Inside a small ball head for a lamp, this part lifts the ball against its seat to lock it. Heights are from the head's underside. The ball is 16 mm across with its centre at 24 mm, in a 17 mm bore that is free from 10.8 mm up. A steel wedge 6 mm wide slides across below, from 1 to 6.5 mm off the axis; its face rises outward at 45 degrees, in a plane that crosses the axis at 10.5 mm. The part must press on the ball with about 300 N, and must keep the wedge in line even when its screw is out. For this the bore has a round groove, 4.763 mm across, centred 7.8 mm from the axis and square to the wedge's travel. It should not scratch the ball. Yearly need: 50,000.

I make it a short piston, 7.5 mm high and 16.8 mm across at the top, which leaves 0.1 mm a side in the bore. Its top is hollowed to the ball's own 8 mm radius, so 300 N spreads over some 160 mm² of projected area, about 2 MPa, and the ball isn't marked.

Underneath runs a channel 6.4 mm wide with a 45 degree roof, which lies flat on the wedge. The roof comes within 1.5 mm of the ball's hollow, and the plastic there works in compression.

A round key on one side runs in the bore's groove with 0.15 mm of play. It stops the cup turning, and the channel's walls then keep the wedge pointing at its screw.

Glass-filled nylon, PA6-GF30, takes the pressure, and moulding gives hollow, channel and key in one shot. The sides have 0.6 degrees of draft.

The part in CadQuery (millimetres):

```python
"""Ball cup."""

from math import radians, tan
import cadquery as cq

DRAFT = 0.6
SLOPE = tan(radians(DRAFT))
HEAD_BORE = 17
BALL_D = 16
BALL_Z = 24
WEDGE_W = 6
WEDGE_TOP = 10.5
WEDGE_ANGLE = 45
CUP_Z = (13, 20.5)
KEYWAY_D, KEYWAY_Y = 4.763, 7.8  # keeps cup and wedge in line with the wing screw

high = CUP_Z[1] - CUP_Z[0]

# the wedge runs in it
below_slope = (
    cq.Workplane("XZ")
    .moveTo(0, WEDGE_TOP)
    .lineTo(2 * HEAD_BORE, WEDGE_TOP)
    .lineTo(2 * HEAD_BORE, WEDGE_TOP + 2 * HEAD_BORE * tan(radians(WEDGE_ANGLE)))
    .close()
    .extrude(WEDGE_W, both=True)
)
channel = (
    cq.Workplane("XY", origin=(0, 0, CUP_Z[0]))
    .rect(2 * HEAD_BORE, WEDGE_W + 0.4)
    .extrude(high, taper=DRAFT)
    .intersect(below_slope)
)

cup = cq.Workplane("XY")
for y, r in ((0, HEAD_BORE / 2 - 0.1), (KEYWAY_Y, KEYWAY_D / 2 - 0.15)):  # the cup and its key
    cone = cq.Solid.makeCone(r - high * SLOPE, r, high, cq.Vector(0, y, CUP_Z[0]))
    cup = cup.union(cq.Workplane(obj=cone))

ball = cq.Workplane("XY", origin=(0, 0, BALL_Z)).sphere(BALL_D / 2)

result = cup.cut(ball).cut(channel)
```
